- In a prosthetic forearm a coil spring carries the weight of forearm and hand. This part is the spring's far seat, and the clinic turns it to suit the wearer.
- Spring: 19 mm outside, 1.8 mm wire, about 1.3 N/mm, pushing with 66 to 116 N. It acts on a 26 mm lever at a right-angled elbow.
- Behind the seat is a bronze trunnion, 10.2 mm thick on the spring's line, tapped M8 x 1 right through. The forearm's ribs that carry it stand 18.4 mm apart and reach 2.8 mm past its face toward the spring.
- A steel strut slides along the same line through seat and trunnion with every bend. Its tail is 4 x 3 mm.
- Adjustment wanted: 3 mm each way from the middle, by an open spanner from the side.
- The spring must not wander off its seat. Dry, greased once; 60 a year.

Three things share one axis here: a thread, a spring seat and a sliding strut. I turn the part from phosphor bronze, because the steel strut rubs in its bore at every bend.

The bore is 5.2 mm, since the 4 x 3 mm tail measures 5.0 over its corners. Inside the M8 x 1 thread that leaves a wall of about 0.8 mm, and 116 N on it is only about 8 MPa.

The stem is 15 mm long. In the middle setting the head stands 4.5 mm off the trunnion; screwed out by 3 mm, it still has 7.5 mm in the thread. The 3 mm change the spring by 4 N, or 0.1 N m at the elbow.

The spring stands on a 19 mm flange. A 15.5 mm spigot, 3 mm long, grips the end coil from inside. Behind the flange is a 13 mm hexagon, 3 mm high, milled after turning.

An ordinary 13 mm open spanner, 5 to 6 mm thick, does not fit here. Its jaws are too wide to pass between the ribs, so it has 4.5 + 3 - 2.8 = 4.7 mm behind the flange in the middle setting, and only 1.7 mm with the head screwed in by 3 mm. So a flat 13 mm spanner, laser-cut from 1 mm steel sheet, goes to the clinic with each arm; screwed in by 3 mm, the head still leaves it 0.7 mm to spare. It is 26 mm wide over the jaws, with a handle 12 mm wide and 100 mm long. It is used with the elbow bent about 40 degrees from straight, where the spring lies along the forearm; turning takes only about 0.3 N m, or 3 N at the handle's end.

The model, in CadQuery:

```python
"""Balance adjuster."""

import math
import cadquery as cq

BALANCE_D = 19
BALANCE_WIRE = 1.8
ADJUSTER_D = 8
ADJUSTER_BORE = 5.2
ADJUSTER_HEAD = 4.2
ADJUSTER_HEX = 13  # across flats, for the 1 mm sheet spanner that goes with each arm
ADJUSTER_STEM = 15

ADJUSTER_FLANGE, ADJUSTER_SPIGOT = 1.2, (-3, BALANCE_D / 2 - BALANCE_WIRE + 0.04)  # the spring's end coil grips the spigot

start, r = ADJUSTER_SPIGOT
result = (
    cq.Workplane("XY", origin=(0, 0, start))
    .circle(r)
    .extrude(-start)
    .faces(">Z")
    .workplane()
    .circle(BALANCE_D / 2)
    .extrude(ADJUSTER_FLANGE)
    .faces(">Z")
    .workplane()
    .polygon(6, 2 * ADJUSTER_HEX / math.sqrt(3))
    .extrude(ADJUSTER_HEAD - ADJUSTER_FLANGE)
    .faces(">Z")
    .workplane()
    .circle(ADJUSTER_D / 2)
    .extrude(ADJUSTER_STEM)
    .faces(">Z")
    .edges()
    .chamfer(0.7)
    .faces(">Z")
    .workplane()
    .hole(ADJUSTER_BORE)
)
```
